Two depth cameras look forward from a carrier's front cover and need a surround that protects them and hides their edges. We build 60 carriers a year.

Datum: a point on the cover's flat outer face, midway between the cameras; x across, y up, z outward.

- The cover is 2 mm sheet, from y -78 up to a rounded bend at y 58, and x ±238. It offers two M4 clearance holes at x 0, y ±35.
- The cameras are 24 wide, 80 high and 9 deep, with corners of 8 mm radius. They are fixed to the cover at x ±45, and their view must not be cut off.
- The carrier's corners stand 10 proud of the cover; nothing may stick out further.
- Light knocks and dust. The colour matches the cover.

At 60 a year, a shape with sloping sides, two bays and two long windows doesn't pay for a mould, and milling it would be slow. I print it in PA12 powder and paint it.

The body is 10 thick, level with the carrier's corners, so a flat wall never meets the pod alone. Along its upper edge it narrows from 176 at the cover to 160 at its face, and a flange 1.5 thick lies on the sheet round it.

Each camera stands in a window with 0.2 mm of play and ends 1 mm behind the pod's face. Round the windows the face is dished by 1 mm with edges at 30°, so the dish's floor lies at z 9, level with the cameras' fronts. A dish of 4 mm would have its floor at z 6 and leave 3 mm of their sides bare, where the pod should hide their edges. It wouldn't open their view any further, since the dish's outline at the pod's face would be the same.

Between the bays a rib 16 wide keeps the full thickness. Both M4 screws sit there, their heads sunk by 5 in counterbores.

The model, in CadQuery:

```python
"""Camera pod."""

import cadquery as cq

SIDES = (-1, 1)
CLEAR = {2.5: 2.9, 3: 3.4, 4: 4.5, 5: 5.5, 6: 6.6, 8: 9, 10: 11, 12: 13, 16: 17.5}
CAP_HEAD = {3: 5.5, 4: 7, 5: 8.5, 6: 10, 8: 13, 10: 16}


def outline(corners, radius):
    """A sketch from corners (x, y), all of them rounded."""
    return cq.Sketch().polygon([*corners, corners[0]]).vertices().fillet(radius)


def slab(x0, x1, y0, y1, z0, z1, radius):
    """A block with its upright edges rounded."""
    return (
        cq.Workplane("XY")
        .box(x1 - x0, y1 - y0, z1 - z0, centered=False)
        .edges("|Z")
        .fillet(radius)
        .translate((x0, y0, z0))
    )


SKIN_INSET = 10
POD_SCREWS = [(0, -35), (0, 35)]
CAMERA_XS = (-45, 45)
# each camera lies in a dished bay beside the pod's middle rib, its front level with the bay's floor
POD_BAY, POD_BAY_RADIUS = [(8, -44), (62, -44), (74, 44), (8, 44)], 10
POD_BAY_DEPTH, POD_BAY_DRAFT = 1, 30


def make_camera_pod():
    base, front = [
        outline([(-w + 14, -h), (w - 14, -h), (w, h), (-w, h)], 14)
        for w, h in ((88, 54), (80, 49))
    ]
    pod = (
        cq.Workplane("XY")
        .placeSketch(base, front.moved(cq.Location(cq.Vector(0, 0, SKIN_INSET))))
        .loft()
        .union(slab(-100, 100, -64, 55, 0, 1.5, 2))
    )

    for side in SIDES:
        bay = outline([(side * x, y) for x, y in POD_BAY], POD_BAY_RADIUS)
        pod = (
            pod.copyWorkplane(cq.Workplane("XY", origin=(0, 0, SKIN_INSET)))
            .placeSketch(bay)
            .cutBlind(-POD_BAY_DEPTH, taper=POD_BAY_DRAFT)
        )

    for x in CAMERA_XS:
        pod = pod.cut(slab(x - 12.2, x + 12.2, -40.2, 40.2, -1, 20, 8.2))

    return (
        pod.copyWorkplane(cq.Workplane("XY", origin=(0, 0, SKIN_INSET)))
        .pushPoints(POD_SCREWS)
        .cboreHole(CLEAR[4], CAP_HEAD[4] + 1, 5)
    )


result = make_camera_pod()
```
